This part holds a worm drive that tilts the needle arm of a handheld robot; 12 are made a year. Origin on the hinge axis, y along it, x toward the body, z up. Two flanged bushes, 5.5 mm outside, carry the hinge shaft; their flanges are 0.75 mm thick and their inner faces must stand 16 mm apart. Between them turns a gear of 8 mm tip radius, with a torsion spring of 7.8 mm outer radius beside it. The worm stands upright at x = 11, in a 4.5 mm bush whose 0.75 mm flange ends at z = −5.25. A motor plate lies at z = 12, on M2 screws at x = 9.5, y = ±10.75. Inside the body a face at x = 13.5, turned toward +x, offers M2 threads at y = ±16.5, z = 11 and 21; the part is put in from there and reaches the hinge through an opening 25.9 mm wide, from z = −11.2 up. The arm swings 40 degrees round the hinge end and leaves a hollow of 7 mm radius, 26.1 mm wide; toward the body the hollow is open, over the whole swing from 59 degrees below x to 62 above. At the opening's lower edge the arm's outer radius is 10.5 mm, at its upper edge 12.5 mm. The worm's thrust reaches 127 N.

Worm and wheel run well only if their 11 mm centre distance holds, so both bearings sit in one piece of aluminium 6061, milled from the block. Printed plastic would creep under the bushes.

The piece is a U. Two 4 mm cheeks carry the hinge bushes, 17.5 mm apart inside, and a 5 mm bridge under the worm joins them. The top is open, so worm and motor drop in as one unit. The bridge is weakest across the worm's bore: 127 N × 17.5/4 over 23 mm³ gives 24 MPa.

The cheeks end in noses of 5.5 mm radius, which leave 1.5 mm to the swinging arm round their ends and 0.3 mm at each side, and 4.2 mm fillets ease their roots; at the end of its swing the arm comes within 0.28 mm of the lower ones. Side flanges 3 mm thick meet the body's face. All three bush seats are reamed H7, and the worm's has a lead-in for pressing.

CAD program (FreeCAD, mm):

```python
"""Gear frame."""

import math

import FreeCAD as App
import Part
from FreeCAD import Vector

SIDES = (-1, 1)
SEATS = {2: (2.4, 4.2, 6.4, 3), 2.5: (2.9, 4.9, 7, 4), 3: (3.4, 6, 7, 4)}
LEAD_IN = 0.3
MODULE = 0.5
TEETH = 30
WORM_D = 7
WORM_X = (MODULE * TEETH + WORM_D) / 2
FORK_HALF, SLOT_HALF, NOSE_R, NOSE_ROOT = 12.75, 8.75, 5.5, 4.2
FRAME_X, FRAME_Z, BRIDGE_Z = (6.5, 13.5, 16.5), (-11, 7, 12, 24.5), -6  # back, flange, front; bottom, flange, deck, top
FLANGE_HALF, FRAME_HOLES = 19, [(side * 16.5, z) for side in SIDES for z in (11, 21)]
PLATE_HOLES = [(9.5, side * (FORK_HALF + SLOT_HALF) / 2) for side in SIDES]
PLATE_THREAD = (5.4, 6.5)  # M2: tapped and drilled depth
PIVOT_BUSH = (4, 5.5, 4, 9.5)
WORM_BUSH = (3, 4.5, 5, 7.5)


def peg(at, way, d, length):
    return Part.makeCylinder(d / 2, length, Vector(*at), Vector(*way))


def lead_in(at, way, d):
    """The chamfer at the mouth of a bore that runs along way."""
    return Part.makeCone(d / 2 + LEAD_IN, d / 2 - LEAD_IN, 2 * LEAD_IN, Vector(*at), Vector(*way))


def slab(x, y, z):
    (x0, x1), (y0, y1), (z0, z1) = sorted(x), sorted(y), sorted(z)
    return Part.makeBox(x1 - x0, y1 - y0, z1 - z0, Vector(x0, y0, z0))


def point(x, z):
    """A point of the side profile, on the outer face of the fork."""
    return Vector(x, -FORK_HALF, z)


back, flange, front = FRAME_X
bottom, skirt, deck, top = FRAME_Z

root_mid = NOSE_ROOT * (1 - math.sqrt(0.5))  # from the sharp corner to the middle of its fillet, in x and z
lower_root = Part.Arc(
    point(back - NOSE_ROOT, -NOSE_R),
    point(back - root_mid, -NOSE_R - root_mid),
    point(back, -NOSE_R - NOSE_ROOT),
).toShape()
outline = Part.makePolygon([
    point(back, -NOSE_R - NOSE_ROOT),
    point(back, bottom),
    point(front, bottom),
    point(front, deck),
    point(back, deck),
    point(back, NOSE_R + NOSE_ROOT),
])
upper_root = Part.Arc(
    point(back, NOSE_R + NOSE_ROOT),
    point(back - root_mid, NOSE_R + root_mid),
    point(back - NOSE_ROOT, NOSE_R),
).toShape()
upper_edge = Part.LineSegment(point(back - NOSE_ROOT, NOSE_R), point(0, NOSE_R)).toShape()
nose = Part.Arc(point(0, NOSE_R), point(-NOSE_R, 0), point(0, -NOSE_R)).toShape()
lower_edge = Part.LineSegment(point(0, -NOSE_R), point(back - NOSE_ROOT, -NOSE_R)).toShape()
side = Part.Wire([lower_root] + outline.Edges + [upper_root, upper_edge, nose, lower_edge])

frame = Part.Face(side).extrude(Vector(0, 2 * FORK_HALF, 0))
frame = frame.fuse(slab((flange, front), (-FLANGE_HALF, FLANGE_HALF), (skirt, top))).removeSplitter()
frame = frame.cut(slab((-10, 20), (-SLOT_HALF, SLOT_HALF), (BRIDGE_Z, top)))
frame = frame.cut(slab((-10, back), (-SLOT_HALF, SLOT_HALF), (bottom, top)))  # room for wheel and spring
frame = frame.cut(peg((0, -20, 0), (0, 1, 0), PIVOT_BUSH[1], 40))  # reamed H7 for its bush
frame = frame.cut(peg((WORM_X, 0, 0), (0, 0, -1), WORM_BUSH[1], 20))  # reamed H7 for its bush
for side in SIDES:
    frame = frame.cut(lead_in((0, side * FORK_HALF, 0), (0, -side, 0), PIVOT_BUSH[1]))
frame = frame.cut(lead_in((WORM_X, 0, BRIDGE_Z), (0, 0, -1), WORM_BUSH[1]))
for y, z in FRAME_HOLES:
    frame = frame.cut(peg((0, y, z), (1, 0, 0), SEATS[2][0], 20))
for x, y in PLATE_HOLES:
    frame = frame.cut(peg((x, y, deck), (0, 0, -1), 2, PLATE_THREAD[0]))
    frame = frame.cut(peg((x, y, deck), (0, 0, -1), 1.6, PLATE_THREAD[1]))

result = frame.removeSplitter()
Part.show(result)
```
